- Shares fog from one upright duct among four nozzles in the head of a misting robot.
- Datum: the point on the duct's axis where the four nozzle axes meet. They are 90 degrees apart and rise outward at 23 degrees.
- Duct: PVC pipe, 75 mm outside, ending 12 mm below the datum. It is joined for good.
- Nozzle tubes: 35 mm outside, ending 24 mm out along their axes. Each is sealed by a rubber sleeve, 42 mm outside and 12 mm long, lying 38 to 50 mm out.
- A vertical M4 screw, 23 mm from the duct's axis, locks each nozzle from above.
- Hangs from one M5 screw on the axis. Its spacer ends 48 mm above the datum.
- Goes in from above through a 124 mm round hatch.
- Condensate must run back into the duct.
- 120 a year.

The duct is PVC and is joined for good, so PVC rod lets me cement the two. At 120 a year it is turned, socket first, and the four ports are drilled in a jig.

The upper body is a cone that stands square to the nozzle axes. Each drill then enters a surface at right angles and does not wander. Each port is 36 mm for the tube, with a 42 mm seat, 16 mm deep, for the rubber sleeve. As the ports fall inward, condensate runs back.

The widest part is 118 mm, which passes the 124 mm hatch. Below, a 90 mm neck holds a socket 20 mm deep, and the 60 mm bore above it leaves a 7.6 mm shoulder for the pipe's end.

The roof is 14 mm thick, because it carries five threads: M5 in the middle for hanging, and four M4 for the lock screws.

The part in build123d (millimetres):

```python
"""Splitter. The duct's axis is z, and z = 0 lies 52 mm above the datum, where the nozzle axes meet."""

import math
from build123d import *

NOZZLE_MOUTH_AT = (165, 18)
NOZZLE_TILT = 23
SPIGOT_D = 35
LOCK_R = 23
SPIGOT_SEAL_D, SPIGOT_SEAL_L = 42, 12
SPLITTER_R, SPLITTER_TOP, SPLITTER_DROP, SPLITTER_SOCKET, SPLITTER_BORE, SPLITTER_ROOF = 50, -4, 84, 20, 60, 14
DUCT_D = 75
HIGH = (Align.CENTER, Align.CENTER, Align.MAX)


def circle_of(pcd, count=4, start=45):
    turns = [math.radians(start + k * 360 / count) for k in range(count)]
    return [(pcd / 2 * math.cos(a), pcd / 2 * math.sin(a)) for a in turns]


def profile(points, radii=None):
    """A half section of (radius, height) points, to be revolved about z; radii rounds the corners that it names by index."""
    with BuildSketch(Plane.XZ) as section:
        Polygon(*points, align=None)
        for k, r in (radii or {}).items():
            fillet(section.vertices().sort_by_distance(Vector(points[k]))[0], r)
    return section.sketch


def holes(plane, points, d, depth):
    """Cuts holes into the piece that is being built, from the plane against its normal."""
    with Locations(plane), Locations(*points):
        Cylinder(d / 2, depth, align=HIGH, mode=Mode.SUBTRACT)


LOCK_SCREWS = circle_of(2 * LOCK_R, start=0)
NOZZLE_SLOPE = math.tan(math.radians(NOZZLE_TILT))


def nozzle_axis_z(radius):
    """The height of a nozzle's axis above z = 0, at that radius from the duct's axis."""
    return NOZZLE_MOUTH_AT[1] - (NOZZLE_MOUTH_AT[0] - radius) * NOZZLE_SLOPE


def splitter_radius(z):
    """The splitter's cone stands square to the nozzles."""
    return SPLITTER_R - (z - nozzle_axis_z(SPLITTER_R)) * NOZZLE_SLOPE


def splitter_port(k):
    """A plane on the cone, where nozzle k enters."""
    return Plane(Rot(0, 0, 90 * k) * Pos(SPLITTER_R, 0, nozzle_axis_z(SPLITTER_R)) * Rot(0, 90 - NOZZLE_TILT, 0))


SPLITTER_WAIST, SPLITTER_NECK_D, SPLITTER_PORT_DEPTH, SPLITTER_SEAT = (-52, -62), 90, 37, SPIGOT_SEAL_L + 4

widest, mouth, roof = splitter_radius(SPLITTER_WAIST[0]), -SPLITTER_DROP, SPLITTER_TOP - SPLITTER_ROOF
socket = DUCT_D / 2 + 0.1
outline = [(0, SPLITTER_TOP), (0, roof), (SPLITTER_BORE / 2, roof), (SPLITTER_BORE / 2, mouth + SPLITTER_SOCKET), (socket, mouth + SPLITTER_SOCKET),
           (socket, mouth + 1), (socket + 1, mouth), (SPLITTER_NECK_D / 2, mouth), (SPLITTER_NECK_D / 2, SPLITTER_WAIST[1]), (widest, SPLITTER_WAIST[1]),
           (widest, SPLITTER_WAIST[0]), (splitter_radius(SPLITTER_TOP), SPLITTER_TOP)]
with BuildPart() as splitter:
    revolve(profile(outline), Axis.Z)
    for k in range(4):
        holes(splitter_port(k).offset(1), [(0, 0)], SPIGOT_D + 1, SPLITTER_PORT_DEPTH + 1)
        holes(splitter_port(k).offset(1), [(0, 0)], SPIGOT_SEAL_D, SPLITTER_SEAT + 1)
        with Locations(splitter_port(k).offset(-SPLITTER_SEAT)):
            Cone(0, SPIGOT_SEAL_D / 2, 0.3 * SPIGOT_SEAL_D, align=HIGH, mode=Mode.SUBTRACT)
    holes(Plane.XY.offset(SPLITTER_TOP), [(0, 0)], 5, SPLITTER_ROOF)
    holes(Plane.XY.offset(SPLITTER_TOP), LOCK_SCREWS, 4, SPLITTER_ROOF + 2)

result = splitter.part
```
